- Surrounds a thruster's propeller: guides the water, and guards the blades from the side.
- Datum: end face of the thruster's nose, z = 0, z toward the propeller.
- Nose: 32 mm across at z = 0, swelling to 64 mm at z = -24.
- Support: three vanes, 6 mm thick, z = 0 to 12, ending on a 64.85 mm circle. Each has an M3 thread in its tip at z = 6.5, for M3 x 10 countersunk screws.
- Propeller: 62 mm, hub from z = 15 to 33, nut to z = 40. It turns both ways and gives 28 N.
- Room: a hull part is withdrawn past it, so stay within 80 mm diameter.
- Fitted over the propeller after everything else. Bumps along walls, in salt water.
- 240 a year.

Since it goes on last, past the propeller, the inside steps outward toward the nose. A 65 mm seat slides over the vanes until a shoulder meets their faces. Three countersunk screws then hold it.

Beyond the shoulder the bore is 64 mm, 1 mm clear of the blade tips, and it widens to 66 mm at the outlet. At the inlet a rounded mouth opens from 65 to 73 mm, so water drawn round the nose turns in without a sharp edge.

The inlet rim is 78 mm outside, within the 80 mm allowed. Behind it the outside narrows to a straight 73 mm band, just wide enough for the screw heads, where the wall is 4 mm. From there it tapers to 70 mm and a 2 mm wall at the outlet. The whole is 56 mm long and covers the propeller's nut.

PVC does not corrode against the vanes. Every surface is round, so a lathe makes it without a mould.

CAD program (CadQuery, mm):

```python
"""Duct. The nose's end face, z = 0 in the brief, lies at z = 150 here."""

import math
import cadquery as cq

CLEAR = {2: 2.4, 3: 3.4, 4: 4.5, 5: 5.5, 6: 6.6}
SINK = {3: 6.72, 4: 8.96}                                               # ISO 10642 heads

BETWEEN = (60, 180, 300)
SUNK = 0.2                                          # a countersunk head lies this far under a round face
NOSE_END = 150
SPIDER_H = 12
DUCT_FROM, DUCT_TO, DUCT_INLET_D, DUCT_WAIST_D, DUCT_OUTLET_D, DUCT_BORE, DUCT_SEAT = 142, 198, 78, 73, 70, 64, 65
DUCT_SCREW_Z = NOSE_END + SPIDER_H / 2 + 0.5
PROP_TO = 183

duct = (
    cq.Workplane("XZ")
    .moveTo(DUCT_INLET_D / 2 - 2, DUCT_FROM)
    .radiusArc((DUCT_INLET_D / 2, DUCT_FROM + 2), -2)
    .lineTo(DUCT_INLET_D / 2, DUCT_FROM + 3.5)
    .radiusArc((DUCT_WAIST_D / 2, DUCT_FROM + 10.5), 14)
    .lineTo(DUCT_WAIST_D / 2, DUCT_FROM + 19)
    .lineTo(DUCT_OUTLET_D / 2, DUCT_TO)
    .lineTo(DUCT_BORE / 2 + 1, DUCT_TO)
    .lineTo(DUCT_BORE / 2, PROP_TO)
    .lineTo(DUCT_BORE / 2, NOSE_END + SPIDER_H)
    .lineTo(DUCT_SEAT / 2, NOSE_END + SPIDER_H)
    .lineTo(DUCT_SEAT / 2, NOSE_END - 1)
    .radiusArc(((DUCT_INLET_D - 5) / 2, DUCT_FROM), -8.5)
    .close()
    .revolve(360, (0, 0, 0), (0, 1, 0))
)
duct = duct.faces(">Z").edges(cq.selectors.RadiusNthSelector(-1)).chamfer(0.6)
duct = duct.faces(">Z").edges(cq.selectors.RadiusNthSelector(0)).chamfer(0.4)

for angle in BETWEEN:
    x, y = math.cos(math.radians(angle)), math.sin(math.radians(angle))
    r = DUCT_WAIST_D / 2 + SUNK
    seat = cq.Plane(origin=(r * x, r * y, DUCT_SCREW_Z), xDir=(0, 0, 1), normal=(x, y, 0))
    duct = duct.copyWorkplane(cq.Workplane(seat)).cskHole(CLEAR[3], SINK[3] + 4 * SUNK, 90, depth=6)

result = duct
```
